- The inboard half of a drone's aileron. It has no drive of its own: the outboard half turns it through their joint.
- Datum: hinge axis, and the centre of the middle hinge rib. x runs inboard.
- The halves are glued together at x = 0, astride that 3 mm rib's lug, which has a 4.5 mm radius round the hinge. A 5 x 24 mm dowel, 16 mm behind the hinge, aligns them.
- The next rib's face is at x = 350.5.
- Hinge: one straight 2 mm wire, pushed in from outboard and removable.
- The wing is about 16 mm thick at the hinge. The trailing edge lies 58 mm behind it.
- Swings 20° each way; about 0.2 N m of air moment at 120 km/h.
- Little play, as play invites flutter. Outdoors; 80 a year.

At 0.2 N m, stiffness and low mass matter more than strength. Powder-printed PA12 gives a closed hollow body with its hinge built in, and needs no mould for 80 a year.

The surface is 348 mm long, which leaves 2.5 mm at the inner rib. Its 8 mm nose radius matches the wing's thickness and stays concentric with the hinge as it turns. Walls are 1 mm, with solid ends 12 mm long for the joint and the hinge.

A full-length 2 mm bore would be hard to ream and thread. The wire therefore bears only near the ends, in short lands reamed to 2.04 mm. Between them it runs free in the hollow, and a funnel up to 7 mm wide leads it into the inboard land. The land at the joint opens straight into the notch, without a funnel: there the lug's bore, 0.5 mm away, guides the wire, whose end needs a 0.5 mm chamfer.

A 2 mm notch at the joint takes this half's share of the lug, with 0.5 mm of play. The 5.3 mm hole behind the hinge lets the powder out and then receives the dowel.

The part in CadQuery (millimetres):

```python
"""Inner aileron. Here x = 0 is its inboard end, and x runs outboard to the joint at x = 348; y runs aft from the hinge."""

import math
import cadquery as cq

PLY = 3
PRINT_FIT = 0.3
EDGE = 0.8  # half the thickness of a trailing edge
FLAP_CHORD = 58
LUG_R = 4.5
HINGE_BORE = 2.04
HINGE_LAND = 6
FUNNEL = (7, 5)
AILERON_RIBS = (478, 830, 1182)
AILERON_R = 8


def hinge_lands(length, lugs):
    """From where to where a surface is reamed for its wire: about both its lugs, or at both ends if it has one."""
    if len(lugs) > 1:
        return [(x - HINGE_LAND - 1, x + HINGE_LAND + 1) for x in lugs]
    return [(1, 1 + HINGE_LAND), (length - 1 - HINGE_LAND, length - 1)]


AILERON_HALF = (AILERON_RIBS[2] - AILERON_RIBS[0] - PLY) / 2 - 2.5  # two halves, as long as the printer takes
length = AILERON_HALF
nose_r = AILERON_R
lugs = [AILERON_HALF]

lean = math.asin((nose_r - EDGE) / FLAP_CHORD)
wall = 1

surface = (
    cq.Workplane("YZ")
    .moveTo(nose_r * math.sin(lean), nose_r * math.cos(lean))
    .threePointArc((-nose_r, 0), (nose_r * math.sin(lean), -nose_r * math.cos(lean)))
    .lineTo(FLAP_CHORD, -EDGE)
    .lineTo(FLAP_CHORD, EDGE)
    .close()
    .extrude(length)
)

room_r = nose_r - wall
room_end = FLAP_CHORD - 12
room_edge = (room_r - room_end * math.sin(lean)) / math.cos(lean)
room = (
    cq.Workplane("YZ", origin=(12, 0, 0))
    .moveTo(room_r * math.sin(lean), room_r * math.cos(lean))
    .threePointArc((-room_r, 0), (room_r * math.sin(lean), -room_r * math.cos(lean)))
    .lineTo(room_end, -room_edge)
    .lineTo(room_end, room_edge)
    .close()
    .extrude(length - 24)
)
surface = surface.cut(room)

# lets the powder out, and takes a dowel
surface = surface.cut(cq.Workplane("YZ").center(16, 0).circle((5 + PRINT_FIT) / 2).extrude(length))

bore = [(-FUNNEL[1] - 1, 0), (-FUNNEL[1] - 1, FUNNEL[0] / 2)]
for a, b in hinge_lands(length, lugs):  # a funnel at both ends of each land; the notch below removes the one at the joint
    bore += [(a - FUNNEL[1], FUNNEL[0] / 2), (a, HINGE_BORE / 2), (b, HINGE_BORE / 2), (b + FUNNEL[1], FUNNEL[0] / 2)]
bore += [(length + FUNNEL[1] + 1, FUNNEL[0] / 2), (length + FUNNEL[1] + 1, 0)]
surface = surface.cut(cq.Workplane("XY").polyline(bore).close().revolve(360, (0, 0), (1, 0)))

for x, play in zip(lugs, (1, 4)):
    notch = cq.Workplane("XY").box(PLY + play, 2 * (LUG_R + nose_r), 40).translate((x, -nose_r + 1.5, 0))
    surface = surface.cut(notch)

result = surface
```
